Design the handwheel for a laboratory vacuum valve that is opened and shut a few times a day. Heights are from the shoulder of the spindle that carries it.

- Spindle end: 9.97 mm across and 18 mm long. Two flats, 90° apart and 4.2 mm from the axis, run from 4 mm to the tip.
- Below, with the valve shut: a 25 mm collar reaches up to -5.5 mm, and a 99.5 mm cover up to -8.5 mm. Fingers need room above the cover.
- The cover's six M5 cap screws, on an 89 mm circle, must be reachable from straight above with the wheel in place.
- Top of the wheel: 70 mm at most.
- Turning takes up to 2.5 N m. People may apply 5 N m, which must not break it or make it slip.
- Clockwise shuts the valve; show both directions on the wheel.
- The wheel may reach 60 °C during bake-out.
- Keep it under 0.2 kg, as the valve often hangs on its own flange.
- Make 400 a year.

At 60 mm across, the wheel leaves the cover's screws free: their heads begin 40 mm from the axis and the rim ends at 30 mm. Eight flutes, 2.5 mm deep, give the fingers a hold. Across the 55 mm between flute floors, 2.5 N m takes 2500 / 55 = 45 N from each side of the hand.

The rim starts 19 mm up a 32 mm hub, which leaves 27.5 mm for fingers above the cover when shut.

Two M5 set screws in the hub press on the spindle's flats, 9 mm up and below the rim, where a key reaches them. At 5 N m each tip carries 5000 / (2 x 1.75) = 1430 N at its edge. The hub's 11 mm wall gives a 10 mm screw about 9 mm of thread for that.

It is turned from 6061-T6, then milled, tapped and anodised; 400 a year wouldn't pay for a mould. It weighs about 0.13 kg, where steel would weigh 0.38 kg. Two arrows sunk 1 mm into the domed top point clockwise and anticlockwise. They are mirror images, so alone they wouldn't tell which way shuts the valve. SHUT therefore stands inside the clockwise arrow and OPEN inside the other, in letters 3 mm high, engraved about 0.5 mm deep.

Anodised metal can burn a hand that holds it for 10 s from about 55 °C, and this wheel may reach 60 °C. During bake-out it must be turned only in gloves, and the valve's instructions have to say so.

The model, in build123d:

```python
"""Handwheel."""

from math import cos, isclose, radians, sin, sqrt
from build123d import *

EDGE = 0.5
SCREW_D = 5
WHEEL_D = 60
WHEEL_H = 34
WHEEL_EDGE = 0.8
HUB_D, HUB_H, RIM_H = 32, 19, 10.5
FLUTES, FLUTE_R, FLUTE_DEPTH, FLUTE_CORNER = 8, 8, 2.5, 1
FLUTE_CIRCLE = WHEEL_D + 2 * (FLUTE_R - FLUTE_DEPTH)
DOME_RISE = WHEEL_H - HUB_H - RIM_H
DOME_R = ((WHEEL_D / 2) ** 2 + DOME_RISE**2) / (2 * DOME_RISE)
ARROW_R, ARROW_DEPTH = 17.5, 1
ARROW_TAIL, ARROW_NECK, ARROW_TIP = 68, -19, -29  # degrees round the wheel
ARROW_TAIL_W, ARROW_NECK_W, ARROW_HEAD_W = 3.6, 1.2, 7
ARROW_CORNER = 0.45  # left by the cutter
WORD_X, LETTER_PITCH, LETTER_DEPTH, STROKE_W = 8, 2.7, 0.5, 0.5  # cut with a pointed engraver
# Strokes of letters 2 mm wide and 3 mm high: x and y of the middle, length, angle
TOP, MIDDLE, BOTTOM = [(0, y, 2, 0) for y in (1.25, 0, -1.25)]
LEFT, STEM, RIGHT = [(x, 0, 3, 90) for x in (-0.75, 0, 0.75)]
UPPER_LEFT, UPPER_RIGHT, LOWER_RIGHT = [(x, y, 1.75, 90) for x, y in ((-0.75, 0.625), (0.75, 0.625), (0.75, -0.625))]
SLANT = (0, 0, 2.5, -53)
LETTERS = {
    "S": (TOP, UPPER_LEFT, MIDDLE, LOWER_RIGHT, BOTTOM),
    "H": (LEFT, MIDDLE, RIGHT),
    "U": (LEFT, BOTTOM, RIGHT),
    "T": (TOP, STEM),
    "O": (LEFT, TOP, BOTTOM, RIGHT),
    "P": (LEFT, TOP, UPPER_RIGHT, MIDDLE),
    "E": (LEFT, TOP, MIDDLE, BOTTOM),
    "N": (LEFT, SLANT, RIGHT),
}
SET_SCREW_H, SET_SCREW_ANGLES = 9, (0, -90)
WHEEL_BORE = 10
WHEEL_BORE_DEPTH = 21
UP = (Align.CENTER, Align.CENTER, Align.MIN)


def circles(piece, d):
    return piece.edges().filter_by(GeomType.CIRCLE).filter_by(lambda edge: isclose(edge.radius, d / 2))


def polar(r, angle):
    return r * cos(radians(angle)), r * sin(radians(angle))


def dome_height(r):
    return WHEEL_H - DOME_R + sqrt(DOME_R**2 - r**2)


def arrow():
    """The clockwise arrow on the handwheel."""
    stations = [(ARROW_TAIL, ARROW_TAIL_W), ((ARROW_TAIL + ARROW_NECK) / 2, (ARROW_TAIL_W + ARROW_NECK_W) / 2), (ARROW_NECK, ARROW_NECK_W), (ARROW_NECK, ARROW_HEAD_W)]
    inner, outer = ([polar(ARROW_R + side * width / 2, angle) for angle, width in stations] for side in (-1, 1))
    with BuildSketch() as sketch:
        with BuildLine():
            ThreePointArc(*inner[:3])
            Polyline(inner[2], inner[3], polar(ARROW_R, ARROW_TIP), outer[3], outer[2])
            ThreePointArc(*outer[:3])
            Line(outer[0], inner[0])
        make_face()
        fillet(sketch.vertices(), ARROW_CORNER)
    return sketch.sketch


def wheel_rim():
    """The fluted outline of the handwheel."""
    with BuildSketch() as sketch:
        Circle(WHEEL_D / 2)
        with PolarLocations(FLUTE_CIRCLE / 2, FLUTES):
            Circle(FLUTE_R, mode=Mode.SUBTRACT)
        fillet(sketch.vertices(), FLUTE_CORNER)
    return sketch.sketch


def set_screw_places(r):
    return [Rot(0, 0, angle) * Pos(r, 0, SET_SCREW_H) * Rot(0, 90, 0) for angle in SET_SCREW_ANGLES]


with BuildPart() as wheel:
    with BuildSketch(Plane.XZ) as half:
        with BuildLine():
            Polyline((0, WHEEL_H), (0, 0), (HUB_D / 2, 0), (HUB_D / 2, HUB_H), (WHEEL_D / 2, HUB_H), (WHEEL_D / 2, HUB_H + RIM_H))
            RadiusArc((0, WHEEL_H), (WHEEL_D / 2, HUB_H + RIM_H), DOME_R)
        make_face()
        fillet(half.vertices().sort_by_distance((WHEEL_D / 2, HUB_H))[0], WHEEL_EDGE)
    revolve()
    extrude(wheel_rim(), amount=WHEEL_H, mode=Mode.INTERSECT)
    dome = wheel.faces().filter_by(GeomType.SPHERE)[0]
    fillet([edge for edge in dome.edges() if edge.center().Z < dome_height(ARROW_R)], WHEEL_EDGE)
    with BuildSketch(Plane.XY.offset(dome_height(ARROW_R) - ARROW_DEPTH)):
        add(arrow())
        mirror(about=Plane.YZ)
    extrude(amount=DOME_RISE, mode=Mode.SUBTRACT)
    for word, word_x in (("SHUT", WORD_X), ("OPEN", -WORD_X)):  # the clockwise arrow is on the +X side
        for k, letter in enumerate(word):
            letter_x = word_x + (k - 1.5) * LETTER_PITCH
            with BuildSketch(Plane.XY.offset(dome_height(letter_x) - LETTER_DEPTH)):
                for x, y, length, angle in LETTERS[letter]:
                    with Locations((letter_x + x, y)):
                        Rectangle(length, STROKE_W, rotation=angle)
            extrude(amount=DOME_RISE, mode=Mode.SUBTRACT)
    Cylinder(WHEEL_BORE / 2, WHEEL_BORE_DEPTH, align=UP, mode=Mode.SUBTRACT)
    chamfer(circles(wheel, WHEEL_BORE).sort_by(Axis.Z)[0], EDGE)
    with Locations(set_screw_places(0)):
        Cylinder(SCREW_D / 2, HUB_D, align=UP, mode=Mode.SUBTRACT)

result = wheel.part
```
